- Outer skin of a hollow side wall that carries one tilt bearing of a welding positioner. 80 a year.
- Datum: floor under the tilt axis, y to the rear, z up. The axis is at z 960.
- Stands on a leg at z 132.
- Fits inside edge strips. Front strip's inner face: y 255 up to z 258, then leaning 30° forward to y −99 at z 871, then upright to z 928. Rear strip: y 990. Top strip: z 918, from y 92 rearward. The strips' inner bends have 13 mm radius.
- Bearing block at the axis: 88 mm radius below, with ears resting at z 928 and 11 mm fillets under them.
- Two round bosses pass through: 160 mm at y 269, z 726, and 130 mm at y 428, z 588.
- Carries 24 kN from the block, and about 70 kN if the cradle hits its end stop.
- Indoors, welding shop.

This is a flat shape with large round openings, all joined by welding, so it is laser-cut from 10 mm S235. The laser places the boss holes well enough, since the bearing seats are bored only after welding.

Strength doesn't set the thickness. The wall leans forward, so the load also bends it, most at the crease at z 258. There the plate is 735 mm wide, and its middle lies 622 mm behind the axis. With 70 kN straight down, bending gives 70,000 × 622 / (10 × 735² / 6), or 48 MPa, and compression 70,000 / (735 × 10), or 10 MPa. Together that is 58 MPa, a quarter of the 235 MPa at which S235 yields, without any help from the inner skin and the strips. At the height of either boss the same sum gives less than 40 MPa. Ten millimetres gives the bosses and block a solid edge to weld to.

The openings are 0.4 mm larger in diameter than the pieces that pass through, which lets them slide in and still leaves a tight weld gap. The top edge is scooped to the block's radius, with a 15 mm radius relief at each ear so that the plate misses the fillets. The two outward corners at the strips' bends are rounded to 13 mm to match them.

The model, in CadQuery:

```python
"""Outer plate, drawn flat from the brief's datum: x here is the brief's y, y is its z, and z is the thickness."""

import math
import cadquery as cq

SIDES = (1, -1)  # rear, front
BEND_R = {3: 3, 6: 8, 8: 10, 10: 13}  # inner radius on the brake, by thickness
LOOSE = 0.4


def polar(radius, angle, centre=(0, 0)):
    return centre[0] + radius * math.cos(math.radians(angle)), centre[1] + radius * math.sin(math.radians(angle))


AXIS_Z = 960
FOOT_T = 12
LEG_H = 120
FRONT_Y, REAR_Y = 245, 1000
BASE_Z = FOOT_T + LEG_H
WALL_T = 10
WALL_TOP = 928
CREASE_Z = 255
BROW_Z = 868
LEAN = 30
BLOCK_R = 88
BLOCK_FILLET = 11
BIG_M, SECTOR_Z, SECTOR_PINION_Z = 6, 98, 21
SMALL_M, GEAR_Z, PINION_Z = 5, 65, 19  # modules and tooth counts of the gears, whose centres place the two bosses
TRAIN_ANGLE = -41
PINION_AT = polar(BIG_M * (SECTOR_Z + SECTOR_PINION_Z) / 2, TRAIN_ANGLE, (0, AXIS_Z))
STAGE = SMALL_M * (GEAR_Z + PINION_Z) / 2
CROSS_AT = polar(STAGE, TRAIN_ANGLE, PINION_AT)
BOSS_D = 160
SHAFT_BOSS_D = 130


def beside(points, gap):
    """The line that runs gap to the left of a line of corners."""
    lefts = [cq.Vector(a[1] - b[1], b[0] - a[0], 0).normalized() for a, b in zip(points, points[1:])]
    shifts = [(a + b) * (gap / (1 + a.dot(b))) for a, b in zip(lefts[:1] + lefts, lefts + lefts[-1:])]
    return [(p[0] + s.x, p[1] + s.y) for p, s in zip(points, shifts)]


def leaning(z):
    return FRONT_Y - (z - CREASE_Z) * math.tan(math.radians(LEAN)), z


FRONT_FACE = [(FRONT_Y, BASE_Z), (FRONT_Y, CREASE_Z), leaning(BROW_Z), (leaning(BROW_Z)[0], WALL_TOP)]
BACK_FACE = [(BLOCK_R + 4, WALL_TOP), (REAR_Y, WALL_TOP), (REAR_Y, BASE_Z)]

front, back = beside(FRONT_FACE, -WALL_T), beside(BACK_FACE, -WALL_T)
brow, rear_top = (cq.selectors.NearestToPointSelector((*p, WALL_T / 2)) for p in (front[2], back[1]))

result = (
    cq.Workplane("XY")
    .polyline([*back[::-1], BACK_FACE[0], *front[::-1]])
    .close()
    .extrude(WALL_T)
    .edges(brow + rear_top)
    .fillet(BEND_R[WALL_T])
    .pushPoints([(0, AXIS_Z)])
    .circle(BLOCK_R + LOOSE / 2)
    .cutThruAll()
    .pushPoints([(s * BLOCK_R, WALL_TOP) for s in SIDES])
    .circle(BLOCK_FILLET + 4)  # clears the fillet under the block's ear
    .cutThruAll()
    .pushPoints([PINION_AT])
    .circle((BOSS_D + LOOSE) / 2)
    .cutThruAll()
    .pushPoints([CROSS_AT])
    .circle((SHAFT_BOSS_D + LOOSE) / 2)
    .cutThruAll()
)
```
